Please design the double gear in the middle of a toy car's wheel drive. It turns freely on the output spindle and passes motion between gears on a second axis, 11 mm away. All teeth are module 0.5, 20°.

Heights are from the gearbox's joint face. The driver has 10 teeth with +0.25 profile shift and spans −3.3 to 3.3 mm. The driven gear has 28 unshifted teeth and spans 3.4 to 5 mm. Both are PA6. Crown teeth reach up to −2.2 mm, within 6.8 mm of the second axis.

The spindle is acetal, drafted from 4.00 mm at height 5.5 to 3.85 mm at −1.6. A fixed post, 6.6 mm across, ends at −1.7, and the output wheel's face is at 5.5. That wheel can move 0.3 mm further from the post.

It carries 0.022 N m at stall and runs at 1,400 rpm unloaded, without lubrication service. We need 40,000 a year.

At module 0.5, an 11 mm centre distance makes each pair's teeth add up to 44. That sets a 34-tooth wheel for the driver and a 16-tooth pinion for the driven gear. The wheel takes −0.25 shift to balance the driver's +0.25.

I mould it in acetal, which runs well against PA6 teeth. At stall the pinion's teeth carry 22 / 4 = 5.5 N on a 1.6 mm contact width. That is 5.5 / (1.6 × 0.5 × 0.3) = 23 MPa, about a third of acetal's yield strength of some 65 MPa.

The wheel spans −1.6 to 0.9 mm, which clears the crown teeth by 0.6 mm and the driven gear by 2.5 mm. The pinion runs on to 5.4 mm, so end play never uncovers the mesh. Total end play is 0.2 mm with the output wheel at 5.5, and 0.5 mm with that wheel fully out.

The bore tapers with the spindle, from 4.12 to 3.97 mm, and keeps 0.12 mm of play along its whole length. A straight bore would be loose at one end. Acetal on acetal is not an ideal bearing pair, so wear there needs testing.

The part in CadQuery (millimetres):

```python
"""Idler gear."""

from math import acos, cos, degrees, pi, radians, sin, tan
import cadquery as cq

LEAD_IN = 0.3
SPINDLE_D = 4
SPINDLE_PLAY = 0.12
MODULE, BACKLASH, SHIFT = 0.5, 0.08, 0.25
WHEEL_T = 34
IDLER_T = 16
IDLER_Z = (-1.6, 0.9, 5.4)
OUTPUT_Z = (5.5, 7.8)


def polar(r, angle):
    return r * cos(radians(angle)), r * sin(radians(angle))


def lean(high, angle):
    return high * tan(radians(angle))


def involute(angle):
    return tan(angle) - angle


def gear(z, teeth, shift=0, phase=0):
    """Involute teeth of 20 degrees; phase in pitches from +x."""
    pitch, alpha = MODULE * teeth / 2, radians(20)
    base, tip, root = pitch * cos(alpha), pitch + MODULE * (1 + shift), pitch - MODULE * (1.25 - shift)
    thick = MODULE * (pi / 2 + 2 * shift * tan(alpha)) - BACKLASH
    start = max(base, root)
    flank = [(r, degrees(thick / 2 / pitch + involute(alpha) - involute(acos(base / r)))) for r in (start, 0.6 * start + 0.4 * tip, tip)]
    foot = flank[0][1]
    outline = cq.Workplane("XY", origin=(0, 0, z)).moveTo(*polar(root, phase * 360 / teeth - foot))
    for k in range(teeth):
        middle = (k + phase) * 360 / teeth
        rise = [polar(r, middle - a) for r, a in flank]
        fall = [polar(r, middle + a) for r, a in reversed(flank)]
        if start > root:
            outline = outline.lineTo(*rise[0])
        outline = outline.threePointArc(rise[1], rise[2]).lineTo(*fall[0]).threePointArc(fall[1], fall[2])
        if start > root:
            outline = outline.lineTo(*polar(root, middle + foot))
        if k < teeth - 1:
            outline = outline.lineTo(*polar(root, middle + 360 / teeth - foot))
    return outline.close()


def spindle_bore(z):
    """The bore that runs at this height on the drafted spindle."""
    return SPINDLE_D - 2 * lean(OUTPUT_Z[0] - z, 0.6) + SPINDLE_PLAY


low, step, high = IDLER_Z

# The drafted bore, with the cone that eases its lower mouth
mouth = low + LEAD_IN / (1 + lean(1, 0.6))
bore = (
    cq.Workplane("XZ")
    .polyline([
        (0, low),
        (spindle_bore(low) / 2 + LEAD_IN, low),
        (spindle_bore(mouth) / 2, mouth),
        (spindle_bore(high) / 2, high),
        (0, high),
    ])
    .close()
    .revolve(360, (0, 0), (0, 1))
)

result = (
    gear(low, WHEEL_T, -SHIFT).extrude(step - low)
    .union(gear(step, IDLER_T, 0, 0.5).extrude(high - step))
    .cut(bore)
)
```
